A small rubber shaft seal needs a stiff backing that holds its shape, both as the rubber cools in its mould and when the seal is pushed into a bearing.

Measure from the seal's back face, z = 0, and its axis. The rubber is 29.2 mm across, or 30.4 mm over the bead that snaps in behind the bearing's mouth, and 1.6 mm thick, and is formed directly onto the backing, which lies flush in the back. The rubber's rim has to touch the bearing's bore all round. Its lip swings on a thin neck between 21.5 and 22.2 mm diameter, from z = 0.3 to 0.7, which must stay free to bend. Behind the seal is a steel ring with a 26.9 mm bore, and the seal is pushed in until it rests on that.

The lip drags with about 1 N. Grease, -20 to 80 °C. Quantity: 100,000 a year.

A flat washer is enough, since the load is tiny and the job is to hold size. It is pierced and blanked in one stroke from DC01 strip, so bore and rim stay concentric, then phosphated and primed so that the rubber bonds to it.

The rim is 27.6 mm across. That leaves 0.8 mm of rubber all round to touch the bearing's bore, and still overlaps the steel ring behind by 0.35 mm a side, so the push at assembly goes from steel to steel. The bore is 23.6 mm, 0.7 mm a side clear of the neck, so the lip can swing; it also centres the washer in the rubber mould. At 0.3 mm thick the washer ends where the neck begins and leaves 1.3 mm of the seal's depth for rubber.

CAD program (CadQuery, mm):

```python
"""Seal washer."""

import cadquery as cq

WASHER_D, WASHER_BORE, WASHER_T = 27.6, 23.6, 0.3

result = (
    cq.Workplane("XY")
    .circle(WASHER_D / 2)
    .circle(WASHER_BORE / 2)
    .extrude(WASHER_T)
)
```
